In a robot's wrist, one side of the bending body turns in a ball bearing while a drive shaft runs through the middle of that same pivot. This part is the pivot.

Zero is the wrist body's side face, z outward along the axis. The body has a 30 mm bore right through, whose first 6 mm are for this part, and four M3 threads on a 38 mm circle. The outer bearing, 50 x 65 x 7 mm, lies from z = 14 to 21 and is put on from the body's side. The 8 mm shaft runs in two bearings of 19 mm outside diameter and 6 mm width, at z = -5 to 1 and 21.5 to 27.5. Between their outer rings lies a loose spacer, 18.9 mm outside, 16.5 mm inside and 20.5 mm long. A mitre gear pushes them outward. A pulley on the shaft turns from z = 29; its boss, 11 mm across, reaches in to 27.5.

Radial load on the outer bearing peaks at 430 N. 200 a year.

Three fits must share one axis: spigot, outer journal and the shaft's bearing bore. I lay them out so that all are cut from the spigot end in a single chucking of 7075-T6 bar, which is hard enough to keep its size when bearings are pressed on and off.

The journal is 50.02 mm for a light press. From the body up to it the part is 0.6 mm thinner, so the bearing slides freely until the last 7.5 mm and then stops against a 53 mm lip.

Inside, one 19 mm bore takes both shaft bearings. It ends in a 1 mm shoulder at z = 27.5 that bears the gear's thrust and leaves 16.5 mm for the pulley's boss. The part ends at 28.5, 0.5 mm short of the pulley.

Four M3 screws pass lengthwise, their heads sunk 3.5 mm. 430 N at 17.5 mm is 7.5 N m, about 140 N on each of the two stretched ones.

CAD program (FreeCAD, mm):

```python
"""Wrist trunnion."""

import math

import FreeCAD as App
import Part
from FreeCAD import Vector

LEAD = 0.5  # lead-in chamfer
SLIP = 0.03  # what the spigot is smaller than the body's bore
TIGHT = 0.02  # what the journal is over size for its press fit; the shaft's bearing bore is half as much under size
CLEAR = {3: 3.4, 4: 4.5, 5: 5.5, 6: 6.6, 8: 9, 10: 11}
HEAD_ROOM = {3: 6.5, 4: 7.5, 5: 9.5, 8: 15, 10: 18}


def polar(r, angle):
    return r * math.cos(math.radians(angle)), r * math.sin(math.radians(angle))


def ring(count, pcd):
    return [polar(pcd / 2, 180 / count + 360 * k / count) for k in range(count)]


def spin(profile):
    """Revolves a half section of (radius, height) corners about the Z axis."""
    points = [Vector(r, 0, z) for r, z in profile]
    face = Part.Face(Part.makePolygon(points + points[:1]))
    return face.revolve(Vector(0, 0, 0), Vector(0, 0, 1), 360)


def holes(top, points, d, depth):
    """Cutters for like holes that go down from height top."""
    return [Part.makeCylinder(d / 2, depth, Vector(x, y, top - depth)) for x, y in points]


SUNK = 3.5  # depth of the counterbores for the screw heads
B6810 = (50, 65, 7)
B698 = (8, 19, 6)

FORE_HALF = 52
WRIST_HALF = 30
GEAR_BORE = 30
TRUNNION_L, TRUNNION_SPIGOT, TRUNNION_LIP_D, TRUNNION_POINTS = 28.5, 6, 53, ring(4, 38)
THRUST_Z = TRUNNION_L - 1  # the shoulder that takes the mitre gear's thrust
JOURNAL_R, SPIGOT_R, LIP_Z = (B6810[0] + TIGHT) / 2, (GEAR_BORE - SLIP) / 2, FORE_HALF - 1 - WRIST_HALF
TRUNNION_OUTSIDE = [
    (SPIGOT_R - LEAD, -TRUNNION_SPIGOT),
    (SPIGOT_R, LEAD - TRUNNION_SPIGOT),
    (SPIGOT_R, 0),
    (JOURNAL_R - 0.3, 0),
    (JOURNAL_R - 0.3, LIP_Z - B6810[2] - 1),
    (JOURNAL_R, LIP_Z - B6810[2] - 0.5),
    (JOURNAL_R, LIP_Z),
    (TRUNNION_LIP_D / 2, LIP_Z),
    (TRUNNION_LIP_D / 2, TRUNNION_L),
]
SPACER_BORE = 16.5
CROSS_SEAT_R = (B698[1] - TIGHT / 2) / 2
TRUNNION_INSIDE = [
    (SPACER_BORE / 2, TRUNNION_L),
    (SPACER_BORE / 2, THRUST_Z),
    (CROSS_SEAT_R, THRUST_Z),
    (CROSS_SEAT_R, LEAD - TRUNNION_SPIGOT),
    (CROSS_SEAT_R + LEAD, -TRUNNION_SPIGOT),
]
TRUNNION_HOLES = [
    *holes(TRUNNION_L, TRUNNION_POINTS, HEAD_ROOM[3], SUNK),
    *holes(TRUNNION_L, TRUNNION_POINTS, CLEAR[3], TRUNNION_L),
]

part = spin(TRUNNION_OUTSIDE + TRUNNION_INSIDE)
for hole in TRUNNION_HOLES:
    part = part.cut(hole)

result = part
Part.show(result)
```
